In a three-jaw lathe chuck this ring turns the pull of one key into equal travel of three jaws. Sizes in mm; z runs forward from the plane of the pinion axes.

It runs on a 95.98 hub in a 160 cavity, between stops at z 11.95 (radius 48 to 53) and z 25.75. Ten-tooth bevel pinions drive it from behind, 5.4 turns to one: module 2.75 at radius 74.25, 30° pressure angle, face from radius 54 to 77. In front, jaw teeth 4.7 thick at 10 spacing reach back from z 26.2 to z 21.7. Going anticlockwise, each jaw's teeth stand a third of the spacing further out. Two teeth a jaw must stay engaged, bearing 4 wide.

Torque reaches 1,350 N m, and each jaw pushes back with 23.7 kN. Grip must hold with the key out. Expect grease, coolant and some chips. Yearly need: 3,000.

The drive ratio fixes 54 bevel teeth on the back, and the jaw spacing fixes a spiral of 10 mm pitch on the front. Its lead angle is 1.8° at most, well under the friction angle of greased steel, so the jaws cannot drive it back.

Rib and groove are 5 mm wide each, which gives the jaw teeth 0.3 mm of play. With two teeth sharing 23.7 kN, the rib root sees about 790 MPa over a 9 mm spread of the load. The spiral runs for 2.8 turns, and its outer end thins at the rim to lead into the jaw teeth.

A forged ring of 42CrMo4 gives a tough core at 30 HRC. The teeth and spiral are milled, then the skin is induction hardened to 54 HRC. Grinding the 96 mm bore and both thrust faces afterwards removes the distortion where the ring runs. About 6 mm of web remains behind the spiral at mid-face, but only 3 mm at the rim.

The model, in build123d:

```python
"""Scroll. The origin is the apex of the bevel gears."""

from math import acos, atan2, cos, degrees, hypot, radians, sin, tan
from build123d import *

BREAK = 0.5  # chamfer at fits and handled edges
SCROLL_D, SPIRAL_D, SCROLL_BACK, SCROLL_FLOOR, SCROLL_TOP = 159, 158, 38, 47.2, 51.7
PITCH, SPIRAL_W, SPIRAL_R, SPIRAL_ARCS, ARCS_A_TURN = 10, 5, 48, range(2, 19), 6
MODULE = 2.75
PINION_TEETH = 10
SCROLL_TEETH = 54
TOE = 54
RUN_OUT = 2.5
PRESSURE = radians(30)  # stub teeth, whose flanks a 60 degree cutter forms
SCROLL_GEAR = (SCROLL_TEETH, PINION_TEETH, 0.8, 1.73, 0.9)
HUB_D = 96
PINION_Z = 26


def radial(radius, angle):
    return Vector(radius, 0).rotate(Axis.Z, angle)


def cone_angle(gear):
    return atan2(*gear[:2])


def tip_slope(gear):
    """Radius of a bevel gear's tip cone for each millimetre from its apex."""
    return tan(cone_angle(gear) + atan2(gear[2], hypot(*gear[:2]) / 2))


def gap_section(gear):
    """One tooth gap on the back cone: involute flanks and a full round root. The cones' apex is the origin."""
    teeth, mate, addendum, gap, depth = gear
    cone = cone_angle(gear)
    pitch_r = MODULE * teeth / 2 / cos(cone)
    flank = []
    for i in range(7):
        radius = pitch_r + MODULE * (-depth + (depth + addendum + 0.1) * (i / 6) ** 2)
        lean = acos(pitch_r * cos(PRESSURE) / radius)
        half = MODULE * gap / 2 / pitch_r + tan(lean) - lean - tan(PRESSURE) + PRESSURE
        flank.append(radial(radius, degrees(half)) - Vector(pitch_r, 0))
    with BuildSketch() as section:
        with BuildLine():
            side = Spline(flank)
            other = mirror(side, Plane.XZ).edge()
            TangentArc(side @ 0, other @ 0, tangent=-(side % 0))
            Polyline(side @ 1, (MODULE * (addendum + 1), 0), other @ 1)
        make_face()
    back = Plane((MODULE * teeth / 2, 0, MODULE * mate / 2), (cos(cone), 0, -sin(cone)), (sin(cone), 0, cos(cone)))
    return back * section.face()


def tooth_gap(gear, heel):
    """The gap from before the toe to beyond the heel."""
    section, ends = gap_section(gear), (TOE - RUN_OUT, heel + 2)
    with BuildPart() as gap:
        loft([scale(section, 2 * end / MODULE / SCROLL_TEETH, about=(0, 0, 0), mode=Mode.PRIVATE) for end in ends], ruled=True)
    return gap.part


def spiral_arc(k, offset=0):
    """Centre, radius and start angle of arc k of the six-centre spiral, which grows anticlockwise."""
    step, sweep = PITCH / ARCS_A_TURN, 360 / ARCS_A_TURN
    return radial(step, sweep * (k + 2)), SPIRAL_R + step * (k + 0.5) + offset, sweep * k


gap, slope = tooth_gap(SCROLL_GEAR, SCROLL_D / 2), tip_slope(SCROLL_GEAR)
back, floor = SCROLL_BACK - PINION_Z, SCROLL_FLOOR - PINION_Z
with BuildPart() as scroll:
    with BuildSketch(Plane.XZ) as section:
        Polygon((HUB_D / 2, back), (TOE, back), (TOE, TOE / slope), (SCROLL_D / 2, SCROLL_D / 2 / slope),
                (SCROLL_D / 2, floor), (HUB_D / 2, floor), align=None)
        chamfer(section.vertices().group_by(Axis.X)[0], BREAK)
    revolve(axis=Axis.Z)
    with PolarLocations(0, SCROLL_TEETH):
        add(gap, mode=Mode.SUBTRACT)
    with BuildSketch(Plane.XY.offset(floor)):  # the spiral rib; it thins toward the rim, where its end leads into the jaws
        with BuildLine():
            outer, inner = ([CenterArc(*spiral_arc(k, side * SPIRAL_W / 2), 360 / ARCS_A_TURN) for k in SPIRAL_ARCS] for side in (1, -1))
            TangentArc(outer[-1] @ 1, inner[-1] @ 1, tangent=outer[-1] % 1)
            TangentArc(outer[0] @ 0, inner[0] @ 0, tangent=-(outer[0] % 0))
        make_face()
        Circle(SPIRAL_D / 2, mode=Mode.INTERSECT)
    extrude(amount=SCROLL_TOP - SCROLL_FLOOR, dir=(0, 0, 1))

result = scroll.part
```
